This shaft takes an actuator's quarter turn into a sealed signal box. Heights are from the actuator's axis.

- Drive: a slot 4 mm wide in the pinion's top, from 70 to 74 mm.
- Box base: 12 mm bore from 86 to 97 mm. Box cover: 12 mm bore up to 129 mm, with a lead-in below. Water must stay out at both.
- Two switch cams between 98.4 and 112.4 mm, with a 16.2 mm spring pushing them apart. Each has a 44-tooth, module 0.3 internal spline, 2.2 mm long, at its outer end. Pushed off it, a cam must turn freely to a new setting.
- Indicator: its hub has a slot 3.1 mm wide in an 8.2 mm bore, ending at 155 mm, with a funnel from 141 mm. It is fitted from above and must find its own alignment.
- Torque: only switches, seals and indicator.
- Damp, hosed rooms; 5,000 a year.

Torque is slight, so corrosion and easy cutting choose the material: stainless 303, turned against a tailstock, with tang and blade milled and splines hobbed.

At the foot a tang 3.9 mm thick drops into the pinion's slot and stops 0.7 mm above its floor, so the box never presses on the pinion. The journals are 11.94 mm. A groove in each, at 91.5 and 122 mm, takes a 9.5 x 1.5 O-ring with 17% squeeze.

Three clip grooves fix the heights. Two clips hold the shaft in the base, and the second also carries the lower cam; the third holds the upper one. Spline teeth stand only next to those two clips, 2.2 mm long. Between them the shaft is plain, so a cam pushed inward against the spring comes free and can be reset in steps of 360 / 44 = 8.2 degrees.

Above the cover the shaft steps to 8 mm and ends in a blade 3 mm thick, bevelled to 1 mm at the tip so that it slips into the indicator's funnel.

The part in CadQuery (millimetres):

```python
"""Box shaft."""

from math import cos, pi, radians, sin, tan
import cadquery as cq

TOP = 54
PINION_TOP, DRIVE_SLOT = TOP + 20, 4  # NAMUR shaft end, VDI/VDE 3845
SHAFT_D, SHAFT_TIP_D, TIP_T, TIP_BEVEL, SHAFT_STEP, SHAFT_TOP, SHAFT_RINGS = 12, 8, 3, 1, 131, 155, (91.5, 122)
HUB_Z = (86, 97)
HUB_PLAY = 0.3
CLIP_T = 1.1
CAM_ENDS = (HUB_Z[1] + HUB_PLAY + CLIP_T, 112.4)
SPLINE_M, SPLINE_TEETH, SPLINE_L = 0.3, 44, 2.2
SPLINE_R = SPLINE_M * SPLINE_TEETH / 2
CAM_SPRING_L = CAM_ENDS[1] - CAM_ENDS[0] - 2 * SPLINE_L


def groove(outer, root, start, width):
    """The four points of a square groove in a turned outline."""
    return [(outer, start), (root, start), (root, start + width), (outer, start + width)]


SHAFT_R, TANG = SHAFT_D / 2 - 0.03, (PINION_TOP - 3.3, PINION_TOP + 0.8)
SHAFT_CLIPS = (HUB_Z[0] - HUB_PLAY - CLIP_T, HUB_Z[1] + HUB_PLAY, CAM_ENDS[1])
CLIP_GROOVES = [groove(SHAFT_R, 4.5, z - 0.025, CLIP_T + 0.05) for z in SHAFT_CLIPS]
RING_GROOVES = [groove(SHAFT_R, 4.75, z - 1.1, 2.2) for z in SHAFT_RINGS]
SPLINE_BANDS = [
    (SPLINE_R + SPLINE_M, CLIP_GROOVES[1][2][1]),
    *groove(SPLINE_R + SPLINE_M, SHAFT_R, CAM_ENDS[0] + SPLINE_L, CAM_SPRING_L),
    (SPLINE_R + SPLINE_M, CLIP_GROOVES[2][0][1]),
]
SHAFT_TIP = [
    (SHAFT_R, SHAFT_STEP - 1),
    (SHAFT_R - 0.5, SHAFT_STEP),
    (SHAFT_TIP_D / 2, SHAFT_STEP),
    (SHAFT_TIP_D / 2, SHAFT_TOP - 0.5),
    (SHAFT_TIP_D / 2 - 0.5, SHAFT_TOP),
]
SHAFT_OUTLINE = [
    (0, TANG[0]),
    (SHAFT_R, TANG[0]),
    *CLIP_GROOVES[0],
    *RING_GROOVES[0],
    *CLIP_GROOVES[1][:3],
    *SPLINE_BANDS,
    *CLIP_GROOVES[2][1:],
    *RING_GROOVES[1],
    *SHAFT_TIP,
    (0, SHAFT_TOP),
]


def serration(root, tip, play):
    """The cams' spline, one tooth on +X; play thickens each flank."""
    half = lambda r: (pi * SPLINE_M / 4 + play - (r - SPLINE_R) * tan(radians(20))) / r
    corners = [
        (r, 2 * pi * k / SPLINE_TEETH + side * half(r))
        for k in range(SPLINE_TEETH)
        for r, side in ((root, -1), (tip, -1), (tip, 1), (root, 1))
    ]
    return [(r * cos(a), r * sin(a)) for r, a in corners]


shaft = cq.Workplane("XZ").polyline(SHAFT_OUTLINE).close().revolve(360, (0, 0, 0), (0, 1, 0))

tooth_gaps = (
    cq.Workplane("XY", origin=(0, 0, CAM_ENDS[0]))
    .circle(SPLINE_R + 1)
    .polyline(serration(SPLINE_R - 1.25 * SPLINE_M, SPLINE_R + SPLINE_M + 0.05, 0))
    .close()
    .extrude(CAM_ENDS[1] - CAM_ENDS[0])
)

# NAMUR tang
tang_x = DRIVE_SLOT / 2 - 0.05 + 2.5
tang_sides = (
    cq.Workplane("XY", origin=(0, 0, TANG[1]))
    .pushPoints([(tang_x, 0), (-tang_x, 0)])
    .rect(5, 14)
    .extrude(-5)
)

# a bevelled blade drives the indicator
blade_side = (
    cq.Workplane("XZ")
    .polyline([
        (TIP_T / 2, SHAFT_STEP + 8),
        (5, SHAFT_STEP + 8),
        (5, SHAFT_TOP),
        (TIP_T / 2 - TIP_BEVEL, SHAFT_TOP),
        (TIP_T / 2, SHAFT_TOP - TIP_BEVEL / tan(pi / 6)),
    ])
    .close()
    .extrude(SHAFT_TIP_D, both=True)
)

result = shaft.cut(tooth_gaps).cut(tang_sides).cut(blade_side).cut(blade_side.mirror("YZ"))
```
